A threaded shaft counts a door's travel, and a small chain drives it. This hub connects the chain's 9-tooth sprocket to the shaft, and it must not slip, or the door's end positions shift.

All positions are from the flange of the shaft's bearing bush. The shaft is 9.47 in diameter, ends at 18, and has a flat 8 long centred at 7.6, lying 4 from the axis. The sprocket plate is 3 thick, its bore is 14.2, and its middle is at 16.5. The chain's side plates come in to radius 13.7. The hub also keeps the shaft from moving endwise towards the bush, with little play.

Torque stays below 1 N m. Quantity: 3,000 a year.

The load is small, but the angle must hold. An M5 set screw on the shaft's flat does that: it can't creep round as it could on a plain shaft, and it comes off for service.

The hub is turned from S355, because the sprocket is welded to it, then blackened. The body is 22 in diameter. That leaves 6.25 of wall for the thread and 2.7 to the chain plates. It is 14.9 long, and a 14 spigot, 3 long, centres the sprocket against the shoulder and ends flush with it.

The tapped hole is 7.5 from the inner end, over the middle of the flat. It is drilled after welding. With 0.1 between the hub's end and the bush flange, the shaft has hardly any play that way. The bore is reamed to 9.5 after welding and tapping: it has only 0.03 of play on the shaft, and the weld's heat can close it by more than that.

CAD program (CadQuery, mm):

```python
"""Limit hub. z = 0 is its inner end, 0.1 from the bush flange; z points to the sprocket."""

import cadquery as cq

HUB_CHAMFER = 0.5
bore, steps = 9.5, [(22, 14.9), (14, 3)]  # its bore, and its steps as (diameter, length)
SET_SCREW_Z = 7.5
screw = 5

(first_d, first_length), (last_d, last_length) = steps

# Steps of (diameter, length) along z, chamfered at both ends.
hub = (
    cq.Workplane("XY")
    .circle(first_d / 2)
    .extrude(first_length)
    .faces("<Z")
    .edges()
    .chamfer(HUB_CHAMFER)
    .faces(">Z")
    .workplane()
    .circle(last_d / 2)
    .extrude(last_length)
    .faces(">Z")
    .edges()
    .chamfer(HUB_CHAMFER)
    .faces(">Z")
    .workplane()
    .hole(bore)
)

# A hole from the axis toward +x.
set_screw = cq.Workplane("YZ", origin=(0, 0, SET_SCREW_Z)).circle(screw / 2).extrude(40)

result = hub.cut(set_screw)
```
